Behind each powered knuckle of a prosthetic hand stands a post that anchors a link and stops the finger when open. Datum: knuckle axis, y toward the back of the hand, z up the finger.
- Link: 2.5 thick, eye radius 2.4, on a fixed 2.5 mm pin at (4.5, 7.2). It pulls with 330 N up the finger when open, and with 65 N toward the palm when closed.
- A wheel 11.3 across and 3 wide turns on the axis, mid-finger.
- Two steel plates, 0.8 thick and 7.4 apart inside, swing with the finger. At 8 degrees behind straight their flat heels, 1.4 below the axis and reaching y = 9 with the corner rounded to 0.4, land here with 650 N together.
- Palm, printed plastic: notch 13.4 wide, floor z = -5.5. Below it a pocket 7.3 wide, front wall y = 5.6, down to z = -13.4, with an M2 thread facing back at z = -9.8.
It must come off from the back. Yearly need: 300.

The heels' 650 N land on about 4.4 mm², which is 148 MPa. That rules out plastic, so the post is milled from aluminium 6061-T6, the profile in one clamping.

The body is 7 mm wide and passes between the plates. Two shoulders widen it to 12 mm under the heels. Their upper face slopes by 8.3 degrees, so a heel lands flat and not on its edge, and they rest on the notch's floor. A hollow of 5.8 mm radius clears the wheel.

A 2.8 mm slot takes the link and leaves 2.1 mm on each side. The pin's hole is 2.48 mm, to hold it by a press fit.

A tongue reaches down to z = -13.3 in the pocket, with one countersunk M2 screw. When the closed finger pulls toward the palm, the post tips over the notch's edge and loads the screw with 65 x 12.7 / 4.3 = 190 N. The long tongue keeps that figure down. Its front edges are chamfered to find the pocket.

The model, in build123d:

```python
"""Link post. It anchors the link, and its two shoulders stop the heels of the clutch plates: a push on the open finger is carried from the one to the other in metal."""

import math
from build123d import *

OPEN = -8
NOTCH_FLOOR = -5.5
ANCHOR = (4.5, 7.2)
LINK_SLOT = 2.8
TANG_W = 7
METAL_PRESS = 0.02
LINK_PIN_D = 2.5
POST_R, POST_FRONT, POST_BACK, SHOULDER_W = 3.1, 5.6, 10.4, 12
POST_FOOT = -13.3
POST_SCREW_Z = -9.8
POST_SLOT_FLOOR = 3.5
POST_LEAD_IN_L = 5.6
HEEL_BACK = 9
HEEL_FOOT = -1.4
MODULE = 0.5
WHEEL_TEETH = 20
WHEEL_R = MODULE * WHEEL_TEETH / 2
WHEEL_ROOM_R = WHEEL_R + MODULE + 0.3
LEAD_IN = 0.3
M2_CLEAR = 2.2
M2_SINK = 4.5
UP = (Align.CENTER, Align.CENTER, Align.MIN)
FAR = 60  # how far a cut runs out


def polar(r, bearing):
    return r * math.cos(math.radians(bearing)), r * math.sin(math.radians(bearing))


def turned(point, angle):
    return polar(math.hypot(*point), math.degrees(math.atan2(point[1], point[0])) + angle)


def bearing_of(start, end):
    return math.degrees(math.atan2(end[1] - start[1], end[0] - start[0]))


POST_SCREW = Pos(0, POST_BACK, POST_SCREW_Z) * Rot(-90, 0, 0)


def web(outline, width, circles=()):
    """An outline (y, z) with round ends ((y, z), r), drawn out across the hand."""
    with BuildPart() as block:
        with BuildSketch(Plane.YZ):
            if outline:
                area = sum(a[0] * b[1] - a[1] * b[0] for a, b in zip(outline, outline[1:] + outline[:1]))
                Polygon(*outline[::1 if area > 0 else -1], align=None)
            for at, r in circles:
                with Locations(at):
                    Circle(r)
        extrude(amount=width / 2, both=True)
    return block.part


def post_outline():
    span = math.dist(ANCHOR, (POST_BACK, 0))
    touch = polar(POST_R, bearing_of(ANCHOR, (POST_BACK, 0)) + math.degrees(math.acos(POST_R / span)))
    with BuildSketch() as outline:
        Polygon((POST_FRONT, POST_FOOT), (POST_BACK, POST_FOOT), (POST_BACK, 0), (ANCHOR[0] + touch[0], ANCHOR[1] + touch[1]), ANCHOR, (0, 0), (POST_FRONT, 0), align=None)
        with Locations(ANCHOR):
            Circle(POST_R)
        Circle(WHEEL_ROOM_R, mode=Mode.SUBTRACT)
    return outline.sketch


def post_shoulder():
    """Its upper face lies flat against the heel of an open finger's clutch plate."""
    (y0, z0), (y1, z1) = [turned((y, HEEL_FOOT), OPEN - 0.3) for y in (0, HEEL_BACK)]
    return [(POST_FRONT, NOTCH_FLOOR), (POST_BACK, NOTCH_FLOOR), *[(y, z0 + (z1 - z0) * (y - y0) / (y1 - y0)) for y in (POST_BACK, POST_FRONT)]]


with BuildPart() as post:
    extrude(Plane.YZ * post_outline(), amount=TANG_W / 2, both=True)
    add(web(post_shoulder(), SHOULDER_W))
    with Locations((0, 0, POST_SLOT_FLOOR)):
        Box(LINK_SLOT, FAR, FAR, align=UP, mode=Mode.SUBTRACT)
    with Locations(*[(side * TANG_W / 2, POST_FRONT, POST_FOOT) for side in (1, -1)]):  # lead-in on the tongue
        Box(LEAD_IN * math.sqrt(2), LEAD_IN * math.sqrt(2), POST_LEAD_IN_L, rotation=(0, 0, 45), align=UP, mode=Mode.SUBTRACT)
    add(web([], FAR, [(ANCHOR, (LINK_PIN_D - METAL_PRESS) / 2)]), mode=Mode.SUBTRACT)
    with Locations(POST_SCREW):
        CounterSinkHole(M2_CLEAR / 2, M2_SINK / 2, counter_sink_angle=90)

result = post.part
```
